The position sensor of our servo motor reads a small magnet on the end of the rotor shaft. Please design what holds that magnet.

Measure from the shaft's last shoulder, toward the sensor. The shoulder is 15 mm across. From it a tail 7.97 mm in diameter stands 3.5 mm out, with an M3 thread in its end. The magnet is a disc 10 mm across and 2.5 mm thick, magnetised across its diameter. Its outer face must lie 9.2 mm from the shoulder, which leaves 2.3 mm to the sensor's circuit board. The surrounding bore is 22 mm.

The magnet must run true to the shaft at up to 4,000 rpm, at temperatures around 110 °C, and nothing may bend its field. The angle can be set in any position, because the zero is taught afterwards. 5,000 a year.

Steel round the magnet would draw its field aside, so the hub is brass, which also turns quickly from bar.

It is 14 mm across and 9.2 mm long, with the magnet flush at its end. The front bore is 8 mm, a 0.03 mm slip fit on the tail, and 3.8 mm deep. The tail is 3.5 mm long, so the hub seats on the shoulder and not on the tail's tip. That makes the magnet's distance depend on one turned length.

At the other end a pocket 10.1 mm wide and 2.5 deep takes the magnet in adhesive, with almost 2 mm of wall round it. A 2.9 mm web separates the two bores. A countersunk M3 screw passes through it into the shaft. The countersink is 7.4 mm wide, so the head lies 0.3 mm below the magnet. The screw is stainless, for the same reason as the brass.

The part in FreeCAD (millimetres):

```python
"""Magnet hub."""

import FreeCAD as App
import Part
from FreeCAD import Vector

CLEARANCE = {2: 2.4, 2.5: 2.7, 3: 3.4, 4: 4.5, 5: 5.5, 6: 6.6}
REAR_BEARING = (15, 32, 9)  # bore, outside, width; its rear face is level with the shaft's last shoulder
X_REAR_BEARING = 201.5
X_SHAFT_END = 214
X_MAGNET_HUB = X_REAR_BEARING + REAR_BEARING[2]
SHAFT_TAIL_D = 8
SENSOR_MAGNET = (10, 2.5)  # a solid disc: 105 mT at the sensor, 1.2 away
MAGNET_HUB_D, MAGNET_HUB_L = 14, 9.2
HUB_SINK_D = 7.4  # the screw's head lies 0.3 under the magnet
MAGNET_SEAT_Z = MAGNET_HUB_L - SENSOR_MAGNET[1]
MAGNET_HUB_OUT = [(MAGNET_HUB_D, 0, 0.3), (MAGNET_HUB_D, MAGNET_HUB_L, 0.3)]
MAGNET_HUB_BORE = [(SHAFT_TAIL_D, 0, 0.3), (SHAFT_TAIL_D, X_SHAFT_END - X_MAGNET_HUB + 0.3), (CLEARANCE[3], X_SHAFT_END - X_MAGNET_HUB + 0.3),
                   (CLEARANCE[3], MAGNET_SEAT_Z, (HUB_SINK_D - CLEARANCE[3]) / 2), (SENSOR_MAGNET[0] + 0.1, MAGNET_SEAT_Z), (SENSOR_MAGNET[0] + 0.1, MAGNET_HUB_L, 0.3)]


def chain(profile, inside=False):
    """A turned profile as points in the XZ plane, with its chamfers cut."""
    beyond = 999 if inside else 0
    points = [Vector(beyond, 0, profile[0][1]), *(Vector(p[0] / 2, 0, p[1]) for p in profile), Vector(beyond, 0, profile[-1][1])]
    out = []
    for before, corner, after, p in zip(points, points[1:], points[2:], profile):
        size = p[2] if len(p) > 2 else 0
        if size:
            out += [corner + (before - corner).normalize() * size, corner + (after - corner).normalize() * size]
        else:
            out.append(corner)
    return out


def half_section(points):
    """A face to revolve, through points in the XZ plane."""
    return Part.Face(Part.makePolygon(points + [points[0]]))


def turned(outside, bore):
    """The half section between an outer profile and a bore."""
    return half_section(chain(outside) + chain(bore, True)[::-1])


hub = turned(MAGNET_HUB_OUT, MAGNET_HUB_BORE).revolve(Vector(0, 0, 0), Vector(0, 0, -1), 360)

result = hub
Part.show(result)
```
